The light gripper's hand is a hollow aluminium body, open on its right side, looking forward, for wiring. Design the lid for that side.

With the datum on the hand's pan axis at its foot, x forward and z up, the body's edge runs through (-36, 0), (157, 0), (157, 94), (-52, 94), (-52, 38) and (-36, 38). Its corners are rounded by 3 mm at (-36, 0), (-52, 94) and (-52, 38), and by 8.5 mm in the step's inner corner at (-36, 38); the two front corners are sharp. M3 threads wait at (-26, 4), (56, 4), (140, 4), (-40, 90), (56, 90) and (152, 82), each taking 5 mm of screw. Follow the body's edge and stand no more than 4 mm off it, screw heads included. It hangs at the end of a long, thin arm, so grams count. It carries no load beyond knocks, and the seam is bedded in sealant against hosing. Quantity: 30 a year.

Only stiffness between screws, sunk heads and weight matter. A 3 mm plate of 6061-T6 takes an M3 countersink with metal left under the head, and an 8 mm screw then reaches the 5 mm of thread. Nothing stands above the face.

The outline matches the body, step included, so the sealant seam is even all round. Five shallow pockets, 1 mm deep, form a diamond lattice across the middle. They save about 15 g and leave a 2 mm floor, with the full 3 mm kept along the edge where the screws clamp.

The pockets make this a milled part: outline, pockets and countersinks are all cut from the outer side.

The model, in build123d:

```python
"""Small cover, drawn flat: X forward and Y up (the brief's z) from the pan axis at the hand's foot, Z outward from the seam."""

from types import SimpleNamespace as Sizes
from build123d import *

SMALL_HAND = Sizes(tail=-52, rear=-36, front=157, step=38, high=94, axis=50, half=38, cover=3, wall=8,
                   cover_screws=[(-26, 4), (56, 4), (140, 4), (-40, 90), (56, 90), (152, 82)])
CLEAR = {3: 3.4, 4: 4.5, 5: 5.5, 6: 6.6, 8: 9, 10: 11, 12: 13.5}
UP = (0, 0, 1)
DOWN = (0, 0, -1)
AFT = (1, 0, 0)
RIGHT = (0, 1, 0)
CUT = Mode.SUBTRACT


def at(x, y, z, way=UP, across=None):
    """A place whose Z points out of the face."""
    way = Vector(way).normalized()
    return Plane(origin=(x, y, z), x_dir=across or (RIGHT if abs(way.X) > 0.99 else Vector(AFT) - way * way.X), z_dir=way).location


def outline(points, plane=Plane.XY):
    """A sketch through (x, y) or (x, y, corner radius)."""
    with BuildSketch(plane) as s:
        Polygon(*[p[:2] for p in points], align=None)
        for x, y, r in (p for p in points if len(p) > 2):
            fillet(s.vertices().sort_by_distance((x, y, 0))[0], r)
    return s.sketch


def each(sketches):
    return [face for sketch in sketches for face in sketch.faces()]


def spun(points, places=(Location(),), mode=Mode.ADD):
    """Revolves a profile of (r, z) about the Z of each place."""
    solid = Solid.revolve(Face(Wire.make_polygon([(r, 0, z) for r, z in points])), 360, Axis.Z)
    add([place * solid for place in places], mode=mode)


def countersunk(places, m, depth, below=0.0):
    r, mouth = CLEAR[m] / 2, 1.12 * m + below
    spun([(0, 0), (mouth, 0), (r, r - mouth), (r, -depth), (0, -depth)], places, CUT)


def diamond(x0, x1, y, half, z):
    """The raised lattice of a side cover: four shallow pockets round a diamond, and one inside it."""
    mid, long = (x0 + x1) / 2, (x1 - x0) / 2
    shapes = [[(mid - 0.9 * long, y, 2), (mid, y - 0.8 * half, 2), (mid + 0.9 * long, y, 2), (mid, y + 0.8 * half, 2)]]
    shapes += [[(mid + a * long, y + b * 0.2 * half, 2), (mid + a * long, y + b * half, 2), (mid + a * 0.1 * long, y + b * half, 2)] for a in (-1, 1) for b in (-1, 1)]
    return each(outline(s, Plane.XY.offset(z)) for s in shapes)


def small_side(plane):
    s = SMALL_HAND
    return outline([(s.rear, 0, 3), (s.front, 0), (s.front, s.high), (s.tail, s.high, 3), (s.tail, s.step, 3), (s.rear, s.step, 8.5)], plane)


s = SMALL_HAND
with BuildPart() as p:
    extrude(small_side(Plane.XY), amount=s.cover, dir=UP)
    extrude(diamond(-24, 144, s.axis, 24, s.cover), amount=1, dir=DOWN, mode=CUT)
    countersunk([at(x, z, s.cover) for x, z in s.cover_screws], 3, s.cover)

result = p.part
```
